Third of four reductions in a small gearmotor, and the one that feeds the output gear. It turns free on a 2 mm steel pin. Heights start at its back face.

- Driven by a 10-tooth pinion, module 0.5, 20 degrees, profile shift 0.3, at 11.9 mm centres. The pinion's teeth end at height 2.25. The step is 3.7 to 1.
- Drives the output gear: 25 teeth, module 0.7, unshifted, on that same parallel axis at 11.9 mm, heights 2.7 to 6.7. The step is 3.125 to 1.
- Below, another gear's plain 3.6 mm hub comes to within 0.15 mm of the back and may rub on it.
- Above, the housing's roof is at 7.1.

A held track stalls the output at 0.296 N m, and the teeth must survive that. Greased, indoors; 20,000 a year.

The stall load decides the small end. The output gear's pitch radius is 8.75 mm, so 0.296 N m puts 34 N on one tooth of the pinion. At module 0.7, on 4 mm of face and with a form factor near 0.35, that is about 35 MPa, a little over half of acetal's yield. The ratio gives eight teeth. A shift of 0.5 strengthens their roots and brings the pair to exactly 11.9 mm.

The large end sees only about 10 N, so 37 teeth of module 0.5 on a 2.2 mm face are enough, and leave 0.5 mm below the output gear.

Both ends are moulded as one piece of acetal with a 2.15 mm bore. The pinion ends in a short plain hub that runs against the roof with 0.15 mm of play. The moulding gate sits in a 0.5 mm deep well on the back, outside the hub that may rub there.

The part in CadQuery (millimetres):

```python
"""Second step gear."""

import math
import cadquery as cq

MODULE, PRESSURE_ANGLE = 0.5, 20
PINION_THINNING = 0.05
WHEEL_TEETH = 37
WHEEL_THINNING = 0.07
LAST_MODULE, LAST_PINION_TEETH, LAST_SHIFT, LAST_PINION_TIP_R = 0.7, 8, 0.5, 3.7  # coarser teeth on the same centres bear a blocked track
GEAR_BORE = 2.15
GEAR_PLAY = 0.15
STEP_FACE = 2.2
THRUST_D, THRUST_H = 3.6, 0.3  # a plain hub ends the pinion, so that no teeth rub on the roof
GATE_R, GATE_WELL_D, GATE_WELL_H = 5, 3, 0.5  # the gate's pip lies in a well, outside the hub that may rub on the back
SECOND_STEP_Z = 11.1
CASE_ROOF = 18.2


def half_tooth(q, teeth, shift, thinning, module=MODULE):
    """Half the angle that an involute tooth spans at radius q."""
    angle, r = math.radians(PRESSURE_ANGLE), module * teeth / 2
    involute = lambda a: math.tan(a) - a
    thick = module * (math.pi / 2 + 2 * shift * math.tan(angle)) - thinning
    return thick / (2 * r) + involute(angle) - involute(math.acos(min(r * math.cos(angle) / q, 1)))


def spur_outline(teeth, shift, tip_r, thinning, module=MODULE):
    """Involute teeth, one of them on the x axis."""
    r = module * teeth / 2
    base, root = r * math.cos(math.radians(PRESSURE_ANGLE)), r - module * (1.25 - shift)
    middle = base + 0.4 * (tip_r - base)

    def at(q, hand, n):
        a = 2 * math.pi * n / teeth + hand * half_tooth(q, teeth, shift, thinning, module)
        return q * math.cos(a), q * math.sin(a)

    outline = cq.Workplane("XY").moveTo(*at(root, -1, 0))
    for k in range(teeth):
        outline = (
            outline.lineTo(*at(base, -1, k))
            .threePointArc(at(middle, -1, k), at(tip_r, -1, k))
            .lineTo(*at(tip_r, 1, k))
            .threePointArc(at(middle, 1, k), at(base, 1, k))
            .lineTo(*at(root, 1, k))
        )
        if k < teeth - 1:
            outline = outline.lineTo(*at(root, -1, k + 1))
    return outline.close()


def wheel_outline():
    return spur_outline(WHEEL_TEETH, 0, MODULE * (WHEEL_TEETH / 2 + 1), WHEEL_THINNING)


def gear_bore(d, length):
    """A bore with a lead-in at its lower end."""
    r = d / 2
    return (
        cq.Workplane("XZ")
        .polyline([(0, 0), (r + 0.3, 0), (r, 0.3), (r, length), (0, length)])
        .close()
        .revolve(360, (0, 0), (0, 1))
    )


def geared_hub(pinion, length):
    """A pinion that ends in a plain thrust face."""
    thrust = cq.Workplane("XY").workplane(offset=length - THRUST_H).circle(THRUST_D / 2).extrude(THRUST_H)
    return pinion.extrude(length - THRUST_H).union(thrust)


def gate_well():
    return cq.Workplane("XY").center(GATE_R, 0).circle(GATE_WELL_D / 2).extrude(GATE_WELL_H, taper=20)


def step_gear(pinion, length):
    return (
        wheel_outline()
        .extrude(STEP_FACE)
        .union(geared_hub(pinion, length))
        .cut(gear_bore(GEAR_BORE, length))
        .cut(gate_well())
    )


pinion = spur_outline(LAST_PINION_TEETH, LAST_SHIFT, LAST_PINION_TIP_R, PINION_THINNING, LAST_MODULE)

result = step_gear(pinion, CASE_ROOF - GEAR_PLAY - SECOND_STEP_Z)
```
